In a robot's forearm a belt pulley drives a short shaft into a gearbox full of grease. This part closes the gearbox and holds the shaft's outer bearing and seal. Datum: the housing's outer face at z 0, gearbox toward −z, mm.
- Housing: a 93 recess 8 deep, then a 60 bore to z −24; an O-ring lies round the bore's mouth; four M5 threads on a 78 circle.
- Bearing 6005 (25 × 47 × 12), centred near z −9; its outer ring slides. A spring pushes the shaft, and this bearing with it, outward with 90 N.
- Shaft seal 30 × 47 × 7 on the gearbox's side.
- The pulley starts at z 2, so nothing may stand above z 0.
- The belt loads the bearing with up to about 2.4 kN.
- The shaft, its bearings and this part go in as one unit.
- Needed: 600 a year.

Bearing, seal and pilot must share one axis, so all their seats are on one piece, turned from C45 hollow bar.

A single 47.02 mm bore holds both the bearing, which can slide in it, and the seal. A 3 mm lip at the outer end stops the bearing and takes the spring's 90 N. Its 41 mm opening leaves the shaft and the bearing's inner ring free. The pilot is 59.94 mm across, with a wall of about 6.5 mm. The belt's load presses on the bore with only 2,400 / (47 × 12) = 4.3 MPa.

The 92 mm flange fills the recess and lies flush with the housing. Its four screw heads are sunk 5 mm, which leaves 3 mm of steel under them and nothing for the pulley to touch. The pilot's tip tapers over 2 mm, to enter past the O-ring.

CAD program (CadQuery, mm):

```python
"""Bearing cap."""

import cadquery as cq

LEAD = 1  # lead-in chamfer of seats
PLAY = 0.06  # off the diameter of pilots and pins
RING_SLIP = 0.02
CLEAR = {3: 3.4, 4: 4.5, 5: 5.5, 6: 6.6, 8: 9, 10: 11, 12: 13.5, 16: 17.5}
SINK = {5: 10, 6: 11, 8: 15, 10: 18, 12: 20, 16: 26}
R5_LENGTH = 64
J5_BEARING = (25, 47, 12)
CAP_D, CAP_T, CAP_PILOT, CAP_LIP, CAP_OPENING, CAP_PCD, CAP_SCREWS = 92, 8, 60, 3, 41, 78, range(45, 360, 90)
SIDE_Y = (80, 165)
J5_FACE = 74

J5_FLOOR_Y = J5_FACE + R5_LENGTH + 3
CAP_L, CAP_BORE, CAP_GRIP = SIDE_Y[1] - J5_FLOOR_Y, J5_BEARING[1] + RING_SLIP, 3
BEARING_CAP_PROFILE = [
    (CAP_BORE / 2 + 0.5, -CAP_L), (CAP_PILOT / 2 - LEAD, -CAP_L), ((CAP_PILOT - PLAY) / 2, 2 - CAP_L), ((CAP_PILOT - PLAY) / 2, -CAP_T), (CAP_D / 2, -CAP_T), (CAP_D / 2, -0.5),
    (CAP_D / 2 - 0.5, 0), (CAP_OPENING / 2 + 0.5, 0), (CAP_OPENING / 2, -0.5), (CAP_OPENING / 2, -CAP_LIP), (CAP_BORE / 2, -CAP_LIP), (CAP_BORE / 2, LEAD - CAP_L)]

result = (
    cq.Workplane("XZ")
    .polyline(BEARING_CAP_PROFILE)
    .close()
    .revolve(360, (0, 0, 0), (0, 1, 0))
    .faces(">Z")
    .workplane(origin=(0, 0, 0))
    .polarArray(CAP_PCD / 2, CAP_SCREWS[0], 360, len(CAP_SCREWS))
    .cboreHole(CLEAR[5], SINK[5], CAP_T - CAP_GRIP)
)
```
